In a stool's tilt lock, a glass-filled nylon cam, 21 mm wide, pushes against a steel shaft head, and needs a hard flat face to run on. Everything is centred on the shaft's axis. The head is 16 mm across with a spigot 6 mm in diameter and 2.5 long, which the cam must not touch. The cam's crest swings from 7.5 mm above the axis to 2 below and presses with up to 710 N; when the lever is shut it stands 1 mm clear. To each side runs a leg of the slide that carries the cam, 2 mm thick and 14 high, with 22 mm between the legs. They need support from below, or they sag with the lever's weight. 3,000 a year, greased at assembly.

A flat laser-cut plate of 3 mm S355 is enough, since the shaft's head backs it directly under the cam. It is tumbled to take off the burr, which would scrape the nylon, and then blackened.

The main body is 21.4 mm wide, so it stands between the slide's legs with 0.3 mm at each side and can't turn. It reaches 9 mm above the axis, beyond the crest's highest point.

Below, a crossbar 27 mm wide passes under both legs with 0.2 mm of play and holds them up.

The 6.2 mm hole fits the spigot loosely. The plate's 3 mm covers the spigot's end by 0.5 mm. With the lever shut the plate can drift outward by 1 mm, but 1.5 mm of spigot still holds it, so it needs no fastener.

CAD program (OpenSCAD, mm):

```openscad
// Wear plate.

$fn = 96;

SHEET_T = 3;
SPIGOT_D = 6;
SLIDE_T = 2;
SLIDE_W = 26;
SLIDE_H = 14;

CORNER_R = 1.5;
FLANGE_H = 4.5;
eps = 0.01;

// Centred rectangle with its two +Y corners rounded
module round_top_rect(w, h, r) {
    hull() {
        translate([-w / 2, -h / 2])
            square([w, h - r]);
        for (x = [-1, 1])
            translate([x * (w / 2 - r), h / 2 - r])
                circle(r = r);
    }
}

module plate() {
    difference() {
        linear_extrude(SHEET_T) {
            round_top_rect(SLIDE_W - 2 * SLIDE_T - 0.6, SLIDE_H + 4, CORNER_R);
            translate([0, -SLIDE_H / 2 - 0.2 - FLANGE_H / 2])
                mirror([0, 1])
                    round_top_rect(SLIDE_W + 1, FLANGE_H, CORNER_R);
        }
        translate([0, 0, -eps])
            cylinder(d = SPIGOT_D + 2 * 0.1, h = SHEET_T + 2 * eps);
    }
}

plate();
```
